- Job: the turning output of a robot arm's shoulder-size joint. It passes torque from the joint's hub to the next link and clamps the inner race of the main bearing.
- Datum: the face of the next link's port. That port has a 124 mm bore, eight radial countersunk M6 holes 9 mm below its face, and a 3 mm dowel standing 3 mm out at 65.3 mm radius, at an angle midway between two of the holes.
- Behind the datum: the inner race, 80 to 100 mm across, begins at 12 mm and stands 0.2 mm proud of the hub.
- Hub: a 34.96 mm boss reaching forward to 9 mm, twelve tapped M6 on a 62 mm circle, and a 4 mm dowel on that circle, midway between two of them and in line with the port's.
- A fixed ring begins at 6 mm. Its lip seal runs on a 96 mm track from 7 to 11 mm. Eight M5 screw heads stand on its front on a 145 mm circle; they reach forward to 1 mm, and leave 136.5 mm across between them.
- Load: 440 N m turning at peak, and as much tilting.
- The coupling must keep dust out, and cables pass through the middle.
- 120 a year.

Torque goes through friction under twelve M6 screws of class 12.9. The race stands proud of the hub, so the ring grips on the race, 40 mm or more from the axis. At 14 kN each, 12 × 14,000 × 0.15 × 0.040 m gives 1,010 N m against 440. That preload also chooses the alloy: under a 10 mm head it presses with about 316 MPa, which is over the yield of 6061 but well under that of 7075-T6.

The ring is turned in two chuckings, then drilled and notched. A 12 mm disc carries the screws. Its back is a 96 mm nose that presses on the inner race and serves as the seal's track. Bare 7075 is too soft for that: the lip and the dust under it would wear a groove. So, last of all, the track is hard-anodised 0.05 mm thick and polished, with all else masked: the coat would narrow the 35 mm bore by about 0.05 mm, and the hub's boss has only 0.04 mm of play in it. Forward of the datum, a 123.9 mm spigot enters the port 18 mm deep. Its wall is 9 mm thick, to give the radial M6 screws thread, and its hollow leaves room for screw heads and cables. A groove near the collar takes a 1.5 mm O-ring.

The 133 mm collar ends 1 mm short of the fixed ring. A 3.05 mm notch through it takes the port's dowel, so the radial holes line up in one position only.

The part in FreeCAD (millimetres):

```python
"""Large output ring."""

import FreeCAD as App
import Part
from FreeCAD import Vector


class Joint:
    """One size of joint. Its z runs from the coupling face, through gear and motor, to the cap."""

    def __init__(self, port, spigot, deep, radial, case, roller, clamp, output, tube):
        self.port = port            # across the port
        self.spigot = spigot        # across the spigot that enters a port
        self.deep = deep            # length of that spigot
        self.radial = radial        # coupling screws: count, thread, length
        self.case = case            # screws into the housing: count, thread, length, circle
        self.roller = roller        # crossed roller bearing: bore, outside, width
        self.clamp = clamp          # thickness of the clamp ring
        self.output = output        # screws of the output ring: count, thread, length, circle
        self.tube = tube            # cable tube: outside, bore

    gap = property(lambda j: j.case[1] + 1)                     # room for screw heads before the clamp ring
    race = property(lambda j: j.gap + j.clamp)                  # front of the crossed roller bearing
    nose = property(lambda j: j.roller[0] + 0.4 * (j.roller[1] - j.roller[0]))   # track of the output seal
    pilot = property(lambda j: j.tube[0] + 10)                  # hub's boss in the output ring
    hollow = property(lambda j: j.port - 2 * j.radial[2] - 2)   # bore of a spigot


LARGE = Joint(port=140, spigot=124, deep=18, radial=(8, 6, 16), case=(8, 5, 25, 145), roller=(80, 120, 16), clamp=6,
              output=(12, 6, 25, 62), tube=(25, 21))
SLIP = 0.04
WIDE = 0.1                  # play of a pilot over 100 mm, whose seat is milled and not bored
DOWEL = (4, 10)             # between output ring and hub
NOTCH = (3.05, 5)
THREADS = {3: (0.5, 3.4, 5.5), 4: (0.7, 4.5, 7), 5: (0.8, 5.5, 8.5), 6: (1, 6.6, 10), 8: (1.25, 9, 13), 10: (1.5, 11, 16)}
Z = Vector(0, 0, 1)


def outline(*corners):
    """Half section of a turned piece, from corners (diameter, z) or (diameter, z, chamfer)."""
    spots, points = [Vector(c[0] / 2, 0, c[1]) for c in corners], []
    for k, (corner, spot) in enumerate(zip(corners, spots)):
        near = (spots[k - 1], spots[(k + 1) % len(spots)])
        points += [spot + (other - spot).normalize() * corner[2] for other in near] if len(corner) > 2 else [spot]
    return Part.Face(Part.makePolygon(points + points[:1]))


def bolt_circle(screws, z):
    """Places of (count, thread, length, circle); each looks along +z."""
    count, circle = screws[0], screws[-1]
    start = 180 / count
    return [App.Placement(Vector(), App.Rotation(Z, start + k * 360 / count))
            * App.Placement(Vector(circle / 2, 0, z), App.Rotation()) for k in range(count)]


def on_round(across, z, angle):
    """A place on a round face, looking outward."""
    return (App.Placement(Vector(), App.Rotation(Z, angle))
            * App.Placement(Vector(across / 2, 0, z), App.Rotation(Vector(0, 1, 0), 90)))


def around(count, across, z):
    return [on_round(across, z, (k + 0.5) * 360 / count) for k in range(count)]


def drilled(places, across, depth):
    """Cutters for a hole at each place, down its z."""
    drill = Part.makeCylinder(across / 2, depth, Vector(0, 0, -depth))
    return [drill.transformed(place.toMatrix()) for place in places]


def cleared(places, thread, depth):
    return drilled(places, THREADS[thread][1], depth)


def pilot_for(seat):
    return seat - (WIDE if seat > 100 else SLIP)


def spigot(j):
    """Corners of the spigot that enters a port, with the groove of its O-ring."""
    across, groove = pilot_for(j.spigot), j.spigot - 2.5
    return (j.hollow, -j.deep, 0.5), (across, -j.deep, 1), (across, -3.5), (groove, -3.5), (groove, -1.5), (across, -1.5), (across, 0)


def spigot_threads(j):
    return drilled(around(j.radial[0], j.spigot, -j.deep / 2), j.radial[1], (j.spigot - j.hollow) / 2 + 1)


def port_dowel(j, z=0):
    return Vector(j.spigot / 2 + 3.3, 0, z)


def spigot_notch(j):
    """Takes the port's dowel, so that the radial holes line up, and in one way only."""
    centre, half = port_dowel(j), NOTCH[0] / 2
    left, right = centre + Vector(0, half, 0), centre - Vector(0, half, 0)
    out = Vector(2 * NOTCH[0], 0, 0)
    end = Part.Arc(left, centre - Vector(half, 0, 0), right).toShape()
    sides = Part.makePolygon([right, right + out, left + out, left])
    return Part.Face(Part.Wire([end] + sides.Edges)).extrude(Vector(0, 0, NOTCH[1]))


def dowel_at(j, z):
    return [App.Placement(Vector(j.output[3] / 2, 0, z), App.Rotation())]


j = LARGE

# The round of the nose is the seal's track: hard-anodised 0.05 thick and polished, with all else masked
ring = outline((j.pilot, 0, 0.5), (j.hollow, 0), *spigot(j), (j.spigot + 9, 0, 0.3), (j.spigot + 9, j.gap - 1, 0.3), (j.nose, j.gap - 1),
               (j.nose, j.race, 0.5), (j.pilot, j.race, 0.5)).revolve(Vector(), Z, 360)
cuts = cleared(bolt_circle(j.output, j.race), j.output[1], j.race)
cuts += drilled(dowel_at(j, j.race), DOWEL[0] + 0.02, j.race)
cuts += spigot_threads(j)
cuts.append(spigot_notch(j))

result = ring.cut(cuts)
Part.show(result)
```
